- Joins two swinging blades to a clockwise drone motor; the owner fits it by hand. Heights from the motor's top face, in mm.
- Motor shaft: 3.5 ground pin up to 11.5. A spring round it, 5 across, pushes the hub up from height 5.
- Seat: 7.8 bore, top at 3.6. Three pockets at 120°, 30° wide, radius 6.0, roof at 2.5; the entries, 32° wide, lie 59° away, past teeth that hang to 2.0.
- The anticlockwise motors' seats have radius 5.3. The hub must not enter those, and must be recognisable.
- Blades: eyes 7.4 across at ±7.5 from the axis, heights 7.1 to 10.3, on 0.5 washers. Rivets have a 2.5 shoulder and a 4 mm washer below.
- A plate 1.7 thick with a 5.7 hole lies on top and takes half the pull.
- Loads at 10,500 rpm: 155 N outward a blade, 0.075 N·m, 5.5 N lift.
- 100,000 a year.

Blade pull decides the material. Half of 155 N bears on a 2.5 mm rivet over 1.4 mm of hub, about 22 MPa, which glass-filled nylon stands. At this volume it is moulded, and only the centre bore is reamed, to 3.53 mm, because it alone centres the propeller on the shaft.

Three lugs, 28° wide and reaching 5.8 mm out, enter this seat but not the other hand's 5.3 mm track. They fill heights 1.3 to 2.5, so the hub must go down 0.5 mm to pass the teeth. The arms' underside at 4.4 leaves 0.8 mm above the seat for that.

The arms are a slot-shaped bar, 22 × 6.6 mm and 2.2 mm thick. Recesses 0.8 mm deep take the rivets' washers. Above the bar, the stem slims to about 7.2 mm beside the blade eyes, and a 5.6 mm spigot locates the top plate. A shallow ring round the shaft's end marks the hand.

The model, in CadQuery:

```python
"""Marked propeller hub."""

import math
import cadquery as cq

SPRING_OUTER, SPRING_FITTED = 5, 5
HUB_PIN = (3.5, 11.5)
STEM_D = 7.4
HUB_Z = (4.4, 6.6, 10.3)
HUB_PLATE_T = 1.7
BLADE_PIVOT = 7.5
HUB_HALF, HUB_SPIGOT, HUB_BORE = 3.3, 5.6, HUB_PIN[0] + 0.03  # the reamed bore centres the propeller on the motor's ground shaft
LUG_R, LUG_HALF = 5.8, 14
THIRDS = (0, 120, 240)
LUG_TURN = 90
LUG_Z = (1.3, 2.5)
RIVET_D, RIVET_WASHER_D, RIVET_SINK = 2.5, 4, 0.8

HUB_PIVOTS = (BLADE_PIVOT, -BLADE_PIVOT)


def spun(profile, angle=360):
    """A (radius, height) profile revolved about the Z axis."""
    return cq.Workplane("XZ").polyline(profile).close().revolve(angle, (0, 0, 0), (0, 1, 0))


low, shelf, top = HUB_Z
crown = top + HUB_PLATE_T

hub = spun([
    (0, LUG_Z[0]),
    (STEM_D / 2, LUG_Z[0]),
    (STEM_D / 2, low),
    (STEM_D / 2 - 0.1, top),
    (HUB_SPIGOT / 2, top),
    (HUB_SPIGOT / 2, crown - 0.3),
    (HUB_SPIGOT / 2 - 0.3, crown),
    (0, crown),
])

lug = spun([(3, LUG_Z[0]), (LUG_R, LUG_Z[0]), (LUG_R, LUG_Z[1]), (3, LUG_Z[1])], 2 * LUG_HALF)
for third in THIRDS:
    hub = hub.union(lug.rotate((0, 0, 0), (0, 0, 1), LUG_TURN + third - LUG_HALF))

hub = hub.union(
    cq.Workplane("XY", origin=(0, 0, low))
    .slot2D(2 * BLADE_PIVOT + 0.6 + 2 * HUB_HALF, 2 * HUB_HALF)
    .extrude(shelf - low)
)

# spring pocket, shaft bore and a recess round the shaft's end
spring, seat, bore = SPRING_OUTER / 2 + 0.1, SPRING_FITTED, HUB_BORE / 2
recess = 4.2 / 2
hub = hub.cut(spun([
    (0, LUG_Z[0]),
    (spring + 0.05, LUG_Z[0]),
    (spring, seat),
    (bore + 0.25, seat),
    (bore, seat + 0.25),
    (bore, crown - 0.4),
    (recess, crown - 0.4),
    (recess + 0.4 * math.tan(math.radians(10)), crown),
    (0, crown),
]))

pivots = cq.Workplane("XY", origin=(0, 0, low)).pushPoints([(x, 0) for x in HUB_PIVOTS])
hub = hub.cut(pivots.circle((RIVET_D + 0.05) / 2).extrude(shelf - low))
hub = hub.cut(pivots.circle((RIVET_WASHER_D + 0.1) / 2).extrude(RIVET_SINK))

result = hub
```
